Needed: 6,000 lids a year, two for each laboratory vacuum pump. A lid closes the valve rooms on top of a pump head and helps to shed the heat of compression. It presses on a rubber gasket 73 mm across, which seals round the rooms, 65 mm in diameter, and along a web between them. Six M4 × 14 cap screws hold it, at (±23.5, ±20.5) and (0, ±18.5) mm from the centre; the head's threads are 9 mm deep and the squeezed gasket is 0.8 mm thick. Inside there may be 2 bar gauge, with water and ethanol vapour. Outside it is wiped with ethanol, and technicians take it off for cleaning.

Gas at 2 bar pushes the lid up with 0.2 × π × 32.5² = 664 N, or 111 N a screw. A 3 mm plate held only at its edge would see 1.24 × 0.2 × (32.5 / 3)² = 29 MPa, which die-cast A380 carries easily.

A waffle of ribs, 5 mm high, stands on the plate. It adds cooling surface and keeps the plate flat over the gasket's web. The ribs are drafted, with rounded feet, so the lid leaves the die cleanly. Only the underside is milled.

The screw heads sit in bosses, 5.5 mm above the sealing face. That puts 14 − 5.5 − 0.8 = 7.7 mm of screw into the 9 mm thread. Two blind bosses stand on the middle line, hollow from below to keep their walls even.

The model, in CadQuery:

```python
"""Head lid."""

import cadquery as cq

LEFT, RIGHT = -1, 1
SIDES = (LEFT, RIGHT)
STOCK = 0.5  # on the machined faces of die castings
ROOT_R = 0.8  # in their inside corners, drawn only at the feet of ribs
RIB_PITCH = 7.5
SIDE_FINS = 6
LID_R, LID_PLATE, LID_H, LID_SEAT, BLIND_BOSS_X = 36.5, 3, 8, 5.5, 19.5
LID_SCREW_X, LID_SCREW_Y, WEB_SCREW = 23.5, 20.5, 18.5  # not square, so that the gasket can't go on crosswise
LID_SCREWS = [(x * LID_SCREW_X, y * LID_SCREW_Y) for x in SIDES for y in SIDES] + [(0, y * WEB_SCREW) for y in SIDES]


def turned(*points):
    """Revolves an outline of (radius, z) about z."""
    return cq.Workplane("XZ").polyline(points).close().revolve(360, (0, 0, 0), (0, 1, 0))


def copies(places, part):
    """The part at each point of a workplane."""
    shape = part.val()
    return places.eachpoint(lambda loc: shape.moved(loc))


def rib(length, height, root, tip):
    """A drafted rib along x with rounded foot and crest."""
    half = [(root / 2 + 1, -0.5), (root / 2 + 1, 0), (root / 2, 0), (tip / 2, height)]
    outline = half + [(-y, z) for y, z in reversed(half)]
    feet = cq.selectors.BoxSelector((-root / 2 - 0.1, -0.1, -1), (root / 2 + 0.1, 0.1, 1))
    section = (
        cq.Sketch()
        .polygon(outline + outline[:1])
        .vertices(">Y")
        .fillet(0.5)
        .reset()
        .vertices(feet)
        .fillet(ROOT_R)
        .reset()
    )
    return cq.Workplane("YZ", origin=(-length / 2, 0, 0)).placeSketch(section).extrude(length)


def lid_casting():
    high, grid = LID_H - LID_PLATE, 3 * RIB_PITCH
    plate_top = cq.Workplane("XY", origin=(0, 0, LID_PLATE))
    long_rib = rib(2 * grid, high, 2.3, 1.6)
    cross_rib = rib(2 * LID_R, high, 2.3, 1.6).rotate((0, 0, 0), (0, 0, 1), 90)
    side_rib = rib(16, high, 2.3, 1.6)
    ribs = (
        cq.Workplane("XY")
        .union(copies(plate_top.rarray(1, 2 * RIB_PITCH, 1, 4), long_rib))
        .union(copies(plate_top.rarray(RIB_PITCH, 1, 7, 1), cross_rib))
        .union(copies(plate_top.rarray(2 * grid + 16, RIB_PITCH, 2, SIDE_FINS), side_rib))  # in line with the head's fins
        .intersect(cq.Workplane("XY").circle(LID_R - 1).extrude(LID_H))
    )
    lid = ribs.union(
        turned((0, -STOCK), (LID_R, -STOCK), (LID_R - 0.3, LID_H), (LID_R - 2.2, LID_H), (LID_R - 2.6, LID_PLATE), (0, LID_PLATE))
    )

    screws = cq.Workplane("XY").pushPoints(LID_SCREWS)
    screw_boss = turned((0, LID_PLATE), (5.1, LID_PLATE), (4.8, LID_H), (0, LID_H))
    screw_hole = turned((0, -STOCK), (2.25, -STOCK), (2.55, LID_SEAT), (3.7, LID_SEAT), (3.85, LID_H), (0, LID_H))
    lid = lid.union(copies(screws, screw_boss)).cut(copies(screws, screw_hole))

    # blind bosses
    bosses = cq.Workplane("XY").rarray(2 * BLIND_BOSS_X, 1, 2, 1)
    boss = turned((0, LID_PLATE), (8.3, LID_PLATE), (8, LID_H + 1), (4.8, LID_H + 1), (4.5, LID_H + 3.5), (0, LID_H + 3.5))
    top_hole = turned((0, LID_H), (2, LID_H), (2.3, LID_H + 3.5), (0, LID_H + 3.5))
    pocket = turned((0, -STOCK), (5.4, -STOCK), (4.8, LID_SEAT), (0, LID_SEAT))
    return lid.union(copies(bosses, boss)).cut(copies(bosses, top_hole)).cut(copies(bosses, pocket))


# the stock below the gasket face is machined off
result = lid_casting().intersect(
    cq.Workplane("XY").box(2 * LID_R + 10, 2 * LID_R + 10, 2 * LID_H, centered=(True, True, False))
)
```
